We need the face of a toy robot: the front half of a domed head with two antennae and a smile. Heights are from the head's underside, x and y from its axis, y to the back.

- A back half joins it at y = 0, permanently.
- A separate floor, oval, 85.8 x 57 with a 1.2 mm edge, has its underside at 1.6. It carries the head on the neck.
- A bolt with a 21.5 mm flange goes down through the crown on the axis, seating at 36.1.
- Two eyes, 21 across with 4 mm stems 4 long, sit at x = ±15.6, height 20.2, their rims at y = -25.2.
- The arms swing past 45.3 from the axis, and past 41.7 above height 9.
- Top of the antennae: no higher than 48.6.
- Children of three pull and drop it; it sits high on a small base, so every gram counts. No paint.

Being high up, the head has to be light, so the ABS dome is 1.5 mm thick and even the antennae are hollow. That only works if the seam runs through them: each half then draws straight off, and the 10.4 mm balls keep a 2 mm wall.

The joint is permanent, so I weld it ultrasonically. Small ridges, 0.6 mm wide and 0.35 mm high, run along the band, the dome and round the balls to start the melt. A lip locates the halves, on a seam thickened to 2.1 mm.

Each eye lies in a 2.4 mm deep pocket at the end of a short 24 mm tube, hollow from inside, with a boss that takes the stem in a 4.2 mm hole. The lower band has a groove for the floor and reaches 44.7 mm from the axis, which leaves the arms 0.6 mm. The crown opening is 23.4 mm for the bolt's flange. The smile is a moulded groove, so it needs no paint.

CAD program (CadQuery, mm):

```python
"""Head front."""

from math import cos, pi, radians, sin, sqrt, tan
import cadquery as cq

wall = 2
skin, seam_wall = 1.5, 2.1  # the wall of head and torso, thin to keep the weight low; and along their seams
draft = 1  # degrees
lip_height, lip_play = 1.5, 0.15  # step joint between two half shells
floor_thickness, groove_depth, groove_play = 1.2, 1.5, 0.2  # a floor's edge lies in a groove of both halves
spigot_gap = 0.2  # round a cemented or welded spigot, on the diameter
director_width, director_height = 0.6, 0.35  # the energy director of an ultrasonic weld, drawn as moulded: it melts until the two faces meet
reach = 300  # longer than any piece
end_float = 0.4
waist_z = 64
post_top = 123.5
head_z = 151.4
dome_width, dome_height, dome_z, head_ratio = 40.5, 39.6, 5.6, 0.64  # half axes, centre, depth to width
head_floor_size, head_floor_z = (42.9, 28.5), 1.6  # half width and half depth
head_band_height, head_band_wall = 8.4, 1.8
head_band_upper = [(-3.5, 0.45), (-4.7, 0.2), (-4.7, -1.2), (0.3, -1.5), (0.3, -4.1), (-1.5, -4.3)]  # its ledge, and the hollow under it
crown_d = 23.4
crown_seat = waist_z + post_top - end_float - head_z
ball_d, ball_x, ball_z, antenna_lean = 10.4, 33.4, 43.4, 37
stalk_d, stalk_foot_d, stalk_length = 6.8, 9.4, 12
ring_d, ring_thickness, ring_below_ball = 9.2, 2.2, 6.9
eye_x, eye_z, eye_d = 15.6, 20.2, 21
eye_tube_d, eye_tube_y, eye_pocket, eye_gap = 24, -27.6, 2.4, 0.5
eye_stem_d, eye_stem_length = 4, 4
director_arcs = [(6, 38), (53, 18)]  # where each begins on the dome's seam, and how far it runs, in degrees
smile_width, smile_z, smile_sag, smile_line = 11.2, 11.6, 1.3, 0.9


def slope(angle):
    return tan(radians(angle))


def turned(points):
    """A body of revolution about Z through points (radius, z)."""
    return cq.Workplane("XZ").polyline(points).close().revolve(360, (0, 0, 0), (0, 1, 0))


def pin(d, z0, z1, angle=draft):
    """A drafted round about Z: d across at z0, and wider by the angle toward z1."""
    return turned([(0, z0), (d / 2, z0), (d / 2 + abs(z1 - z0) * slope(angle), z1), (0, z1)])


def facing_front(x, y, z):
    """A place whose Z points to the front."""
    return cq.Location((x, y, z), (1, 0, 0), 90)


def oval_line(half_width, half_depth):
    """A closed oval that starts at the back."""

    def point(k):
        t = pi / 2 + 2 * pi * k / 16
        return cq.Vector(half_width * cos(t), half_depth * sin(t), 0)

    ways = [(point(k + 0.01) - point(k - 0.01)) * 50 for k in range(16)]
    return cq.Edge.makeSpline([point(k) for k in range(16)], ways, periodic=True, parameters=list(range(17)), scale=False)


def oval_loft(outline, ratio, inset=0, count=14):
    """Ovals lofted through an outline of (half width, z), ratio as deep as wide, and inset under that skin."""
    curve = cq.Edge.makeSpline([cq.Vector(x, z, 0) for x, z in outline])
    ovals = []
    for k in range(count):
        point, way = curve.positionAt(k / (count - 1)), curve.tangentAt(k / (count - 1))
        line = oval_line(point.x - inset * way.y, point.x * ratio - inset * way.y)
        ovals.append(cq.Wire.assembleEdges([line]).moved(cq.Location((0, 0, point.y + inset * way.x))))
    return cq.Workplane(obj=cq.Solid.makeLoft(ovals))


def front_shell(whole, body, thickness, lip_span):
    """The front of a hollow body. Between the heights of lip_span its lip lies in a rebate of the back."""
    lip = (
        cq.Workplane()
        .box(reach, 2 * lip_height, lip_span[1] - lip_span[0])
        .translate((0, 0, sum(lip_span) / 2))
        .intersect(body(thickness / 2 + lip_play / 2))
        .union(cq.Workplane().box(reach, reach, reach).translate((0, -reach / 2, 0)))
    )
    return whole.intersect(lip)


def seam_bead(body, span):
    """What thickens a thin shell along its seam, so that lip and rebate both have a wall; it runs a little past both heights of span."""
    return (
        cq.Workplane()
        .box(reach, 14, span[1] - span[0] + 2)
        .translate((0, 0, sum(span) / 2))
        .intersect(body(skin / 2))
        .cut(body(seam_wall, 1.2))
    )


def band(floor_size, floor_z, z0, height, outside, rounding, upper):
    """The band round a shell's lower edge, with the groove that holds its floor. Its section is measured from the floor's edge; upper is the part above the groove."""
    floor_top, flare = floor_z + floor_thickness, 0.15
    groove = [(-groove_depth, floor_top + flare), (groove_play, floor_top), (groove_play, floor_z - groove_play), (-groove_depth, floor_z - groove_play - flare)]
    points = [(outside, z0), (outside, z0 + height), *[(r, z0 + height + z) for r, z in upper], *groove, (-groove_depth, z0 + 2 * flare)]
    profile = cq.Sketch().polygon([*points, points[0]]).vertices(">X").fillet(rounding)
    return (
        cq.Workplane(cq.Plane((0, floor_size[1], 0), (0, 1, 0), (1, 0, 0)))
        .placeSketch(profile)
        .sweep(oval_line(*floor_size), transition="transformed")
    )


def dome_body(inset=0, ratio=head_ratio):
    outline = [(dome_width * cos(radians(a)), dome_z + dome_height * sin(radians(a))) for a in range(3, 80, 5)]
    return oval_loft(outline, ratio, inset)


def dome_point(x, z):
    """The point of the dome's face at x and z."""
    return x, -head_ratio * dome_width * sqrt(1 - (x / dome_width) ** 2 - ((z - dome_z) / dome_height) ** 2), z


antennae = [
    cq.Location((side * ball_x, 0, ball_z), (0, 1, 0), side * antenna_lean) * cq.Location((0, 0, 0), (0, 0, 1), 90)
    for side in (-1, 1)
]
eye_seats = [facing_front(side * eye_x, eye_tube_y + eye_pocket, eye_z) for side in (-1, 1)]
head_lip = (head_band_height + 2.5, 27)


def antenna():
    """Ball, ring and stalk, about the ball's centre."""
    stalk = [(0, 0), (0, -stalk_length), (stalk_foot_d / 2, -stalk_length), (stalk_d / 2, 2.4 - stalk_length), (stalk_d / 2, 0), (0, 0)]
    neck_z = -sqrt((ball_d / 2) ** 2 - (stalk_d / 2) ** 2)
    profile = (
        cq.Sketch()
        .circle(ball_d / 2)
        .polygon(stalk)
        .push([(0, -ring_below_ball)])
        .slot(ring_d - ring_thickness, ring_thickness)
        .reset()
        .push([(reach / 2, 0)])
        .rect(reach, reach, mode="i")
        .reset()
        .clean()
        .vertices(cq.selectors.NearestToPointSelector((stalk_d / 2, neck_z, 0)))
        .fillet(1)
        .reset()
        .vertices(cq.selectors.NearestToPointSelector((stalk_d / 2, 2.4 - stalk_length, 0)))
        .fillet(2)
        .reset()
    )
    return cq.Workplane("XZ").placeSketch(profile).revolve(360, (0, 0, 0), (0, 1, 0))


def head_shell():
    """Both halves as one: dome, band, hollow antennae and the opening in the crown."""
    hollow = cq.Workplane().sphere(ball_d / 2 - wall).union(pin(stalk_d - 2 * wall + 0.4, -stalk_length - 3, 0, 0))
    feeler = antenna()
    head = dome_body()
    for place in antennae:
        head = head.union(feeler.val().moved(place))
    head = head.cut(dome_body(skin)).union(seam_bead(dome_body, head_lip))
    for place in antennae:
        head = head.cut(hollow.val().moved(place))
    head = head.cut(pin(crown_d, crown_seat, reach / 4, 0))
    return head.union(band(head_floor_size, head_floor_z, 0, head_band_height, head_band_wall, 1, head_band_upper))


def head_directors():
    """The energy directors on one side of the head's seam: up the band, along the dome on both sides of the antenna, and round its ball"""
    middle, half = (seam_wall - lip_play) / 4, director_width / 2 * (1 + 0.1 / director_height)
    band_x = head_floor_size[0] + head_band_wall / 2
    runs = [cq.Edge.makeLine(cq.Vector(band_x, 0, 1), cq.Vector(band_x, 0, head_band_height - 1))]
    for start, size in director_arcs:
        runs.append(
            cq.Edge.makeEllipse(
                dome_width - middle,
                dome_height - middle,
                cq.Vector(0, 0, dome_z),
                cq.Vector(0, -1, 0),
                cq.Vector(1, 0, 0),
                start,
                start + size,
            )
        )
    r = (ball_d - wall) / 2
    angles = [radians(-antenna_lean - 50 + turn) for turn in (0, 140, 280)]
    runs.append(cq.Edge.makeThreePointArc(*[cq.Vector(ball_x + r * cos(a), 0, ball_z + r * sin(a)) for a in angles]))
    directors = cq.Workplane()
    for run in runs:
        director = (
            cq.Workplane(cq.Plane(run.startPoint(), cq.Vector(0, 1, 0), run.tangentAt(0)))
            .polyline([(-0.1, -half), (director_height, 0), (-0.1, half)])
            .close()
            .sweep(run, transition="transformed")
        )
        directors.add(director.val())
    return directors.combine()


front = front_shell(head_shell(), dome_body, seam_wall, head_lip)
directors = head_directors()
front = front.union(directors).union(directors.mirror("YZ"))

# Each eye lies in the pocket of a short tube, which is hollow from inside and has a boss for the eye's stem
tube = (
    turned([(0, eye_pocket), (eye_tube_d / 2, eye_pocket), (eye_tube_d / 2 + 20 * slope(draft), eye_pocket - 20), (0, eye_pocket - 20)])
    .faces(">Z")
    .edges()
    .fillet(0.6)
)
for seat in eye_seats:
    front = (
        front.union(cq.Workplane(obj=tube.val().moved(seat)).cut(dome_body(skin / 2)))
        .cut(pin(eye_d + 2 * eye_gap, 0, eye_pocket + 1).val().moved(seat))
        .cut(pin(eye_tube_d - 2 * skin, -skin, -22).val().moved(seat))
        .union(pin(eye_stem_d + 3, -eye_stem_length, -1).val().moved(seat))
        .cut(pin(eye_stem_d + spigot_gap, -eye_stem_length - 1, 1, 0).val().moved(seat))
    )

# The smile is a round groove
smile = cq.Edge.makeThreePointArc(
    cq.Vector(*dome_point(-smile_width / 2, smile_z)),
    cq.Vector(*dome_point(0, smile_z - smile_sag)),
    cq.Vector(*dome_point(smile_width / 2, smile_z)),
)
front = front.cut(
    cq.Workplane(cq.Plane(smile.startPoint(), normal=smile.tangentAt(0)))
    .circle(smile_line / 2)
    .sweep(smile, transition="transformed")
)

result = front
```
